Hot air leaves a mower's engine bay through an opening in each flat side of its plastic hood. Cover the opening from inside so that twigs thicker than 4 mm stay out.

From the opening's lower front corner, measured to the rear and up along the hood's face, its corners are at (0, 0), (242, 19), (378, 108) and (123, 98) mm. The right side is the mirror image. The hood's wall is 3 mm thick, and flat for at least 15 mm round the opening and 30 mm below it. It has one clearance hole for an M6 screw at (184, -2), just below the lower edge.

The load is only air and a hand that leans on it. It gets hot, dusty and wet. We need 400 a year.

A flat sheet fits both sides of the machine, because turning it over makes the mirror image. I laser-cut it from 2 mm DC01 and powder-coat it black.

The outline follows the opening and is 6 mm larger all round, which gives a band for the adhesive on the hood's inner face. An ear 18 mm wide reaches down to the hood's screw hole. The screw there holds the grille in place while the bond sets and stays as a second hold.

Level slots 3 mm wide are narrower than the 4 mm twigs. At a pitch of 7 mm they leave bars of 4 mm and open about 42 % of the slotted field. The slots keep at least 8.5 mm from the sheet's edge, so none runs into the 6 mm band of adhesive.

The sheet is 2 mm thick because its bars are up to 220 mm long from edge to edge. A hand that leans with 100 N on ten of them bends each with about 100 MPa, and even the softest DC01 yields only at 140 MPa. In a 1 mm sheet it would be about 400 MPa, while DC01 yields at 280 MPa or less.

Every slot over 100 mm long has a bridge 6 mm wide at its middle, which keeps the bars from parting. Without it, a 4 mm twig would part two bars with about 20 N on each. The bridge halves their free length and raises that to about 80 N, where the softest DC01 gives way.

The part in CadQuery (millimetres):

```python
"""Flank grille. A screw through its ear holds it while the bond sets.

Drawn for the left side: x runs to the rear, y up the hood's face and z outward, and the face at z = 2 lies on the hood.
The opening's lower front corner is at (596, 254.3).
"""

import math
import cadquery as cq

CLEAR = {4: 4.5, 5: 5.5, 6: 6.6, 8: 9, 10: 11, 12: 13.5, 16: 17.5, 20: 22}


def grown(points, by):
    """An anticlockwise polygon with its sides moved outward."""
    corners = [cq.Vector(*p) for p in points]
    out = [(b - a).normalized().cross(cq.Vector(0, 0, 1)) for a, b in zip(corners, corners[1:] + corners[:1])]
    return [(p + (m + n) * (by / (1 + m.dot(n)))).toTuple()[:2] for p, m, n in zip(corners, out[-1:] + out, out)]


SKIRT_Z, FLANK_DRAFT = 440, 2.6


def flank(y, z):
    """A point of the hood's flat side, measured along its face."""
    return y, (z - SKIRT_Z) / math.cos(math.radians(FLANK_DRAFT))


FLANK_VENT = [(596, 694), (838, 713), (974, 802), (719, 792)]
VENT_SCREW = (780, 692)
GRILLE_T, MESH_SLOT, MESH_PITCH = 2, 3, 7
BRIDGE, LONGEST_SLOT = 6, 100  # a longer slot is bridged at its middle, so that a twig can't part the bars


def grille(corners, margin):
    """A convex panel with level slots that keep a margin to its edge."""
    field = grown(corners, -margin)
    low, high = min(v for _, v in field), max(v for _, v in field)
    slots = cq.Workplane("XY")
    for k in range(int((high - low - 1) / MESH_PITCH) + 1):
        v = low + 1 + k * MESH_PITCH
        ends = [a[0] + (b[0] - a[0]) * (v - a[1]) / (b[1] - a[1]) for a, b in zip(field, field[1:] + field[:1]) if (a[1] < v) != (b[1] < v)]
        if ends and max(ends) - min(ends) > 2 * MESH_SLOT:
            start, stop = min(ends), max(ends)
            middle, reach = (start + stop) / 2, (BRIDGE + MESH_SLOT) / 2
            bridged = stop - start + MESH_SLOT > LONGEST_SLOT
            spans = [(start, middle - reach), (middle + reach, stop)] if bridged else [(start, stop)]
            for a, b in spans:
                slots = slots.moveTo((a + b) / 2, v).slot2D(b - a + MESH_SLOT, MESH_SLOT)
    panel = cq.Workplane("XY").polyline(corners).close().extrude(GRILLE_T).edges("|Z").fillet(3)
    return panel.cut(slots.extrude(GRILLE_T))


u, v = flank(*VENT_SCREW)
ear = (
    cq.Workplane("XY")
    .moveTo(u, v + 4)
    .slot2D(8 + 18, 18, 90)
    .moveTo(u, v)
    .circle(CLEAR[6] / 2)
    .extrude(GRILLE_T)
)
mesh = grille(grown([flank(y, z) for y, z in FLANK_VENT], 6), 10).union(ear)

result = mesh
```
